At each front corner of a combat robot, an aluminium bracket carries a hinged wedge. This part ties that bracket to the chassis. Dimensions start at the hinge's axis, rearward and up.

The bracket is 25.2 wide. Its dovetail tongue starts at 7.5 with a neck 10 wide, widens at 60° to 22.8, and ends at 19.9. It runs the full height, from -4.5 to 23.5. On one side stands the chassis and on the other a guard plate, 25.7 apart. Two M4 screws cross from plate to chassis at 14.8 rearward, 4.4 and 16.4 up, through the tongue as well; their clamping must not rest on the bracket. Behind, a wheel 57 in diameter turns about a point 51.5 rearward and 21.2 up, and can be set 0.6 nearer.

Knocks on the wedge come from every side. Six a year.

The block wraps the dovetail, so a pull on the wedge is held by the slanting flanks and not by the screws alone. It slides on from above, with 0.15 mm of play at the sides and back for a printed fit.

Its width is 25.7 mm, the full gap. It is 0.5 mm wider than the bracket, so chassis and plate don't touch the bracket. The block alone would still pass the clamping to the tongue: only the thin back wall joins its two arms, and about 10 N bends them in by the 0.15 mm of play, where M4 screws pull hundreds. So each screw runs in an aluminium sleeve from chassis to plate, 6 mm outside, 4.3 mm inside and 25.7 mm long, which takes the clamping. The sleeves slip in from the side once the block is on the tongue. Each bears on only 13 mm² of the PETG plate, so the screws are tightened to 0.3 N m: about 375 N, or 29 MPa, where PETG yields near 45. The block's holes are 6.4 mm to pass the sleeves, and the bracket's designer is asked to open the tongue's two holes to 6.4 mm as well. Rearward it ends at 21.7 mm, 1.3 mm short of the wheel, or 0.7 mm with the wheel at its nearest. That leaves walls of 1.65 mm behind the tongue and 1.3 mm beside it.

With walls so thin, it is printed solid. PETG gives a little under a knock where a brittle plastic would crack. The block prints upright, so the dovetail's flanks stand vertical and need no support. Two 6.4 mm holes pass the screws in their sleeves.

CAD program (CadQuery, mm):

```python
"""Front block."""

import math
import cadquery as cq

SLEEVE_HOLE_D = 6.4  # round each M4 screw a sleeve, 6 x 4.3 x 25.7, takes the clamping
HINGE_Y, HINGE_Z = -9.8, 7.3
TUB_HALF = 72
PLATE_X = 97.7
FRONT_HOLES = [(5, 11.7), (5, 23.7)]
BLOCK_FRONT = -2.3
BLOCK_REAR = 11.9
BRACKET_TOP = 30.8
DOVETAIL_NECK, DOVETAIL_WIDTH, DOVETAIL_DEPTH, DOVETAIL_ANGLE, DOVETAIL_PLAY = 10, 22.8, 12.4, 60, 0.15
KNUCKLE_R = 4.5


def dovetail_corners(play=0):
    """The bracket's dovetail seen from above, about the hinge's axis."""
    root, neck, wide = BLOCK_FRONT - HINGE_Y, DOVETAIL_NECK / 2 + play, DOVETAIL_WIDTH / 2 + play
    half = [(neck, root), (wide, root + (wide - neck) * math.tan(math.radians(DOVETAIL_ANGLE))), (wide, root + DOVETAIL_DEPTH + play)]
    return half + [(-x, y) for x, y in half[::-1]]


half = (PLATE_X - TUB_HALF) / 2
front, rear = BLOCK_FRONT - HINGE_Y, BLOCK_REAR - HINGE_Y

sleeve_holes = (
    cq.Workplane("YZ")
    .pushPoints([(y - HINGE_Y, z - HINGE_Z) for y, z in FRONT_HOLES])
    .circle(SLEEVE_HOLE_D / 2)
    .extrude(half, both=True)
)

block = (
    cq.Workplane("XY")
    .workplane(offset=-KNUCKLE_R)
    .polyline(dovetail_corners(DOVETAIL_PLAY) + [(-half, front), (-half, rear), (half, rear), (half, front)])
    .close()
    .extrude(BRACKET_TOP - HINGE_Z + KNUCKLE_R)
    .cut(sleeve_holes)
)

result = block
```
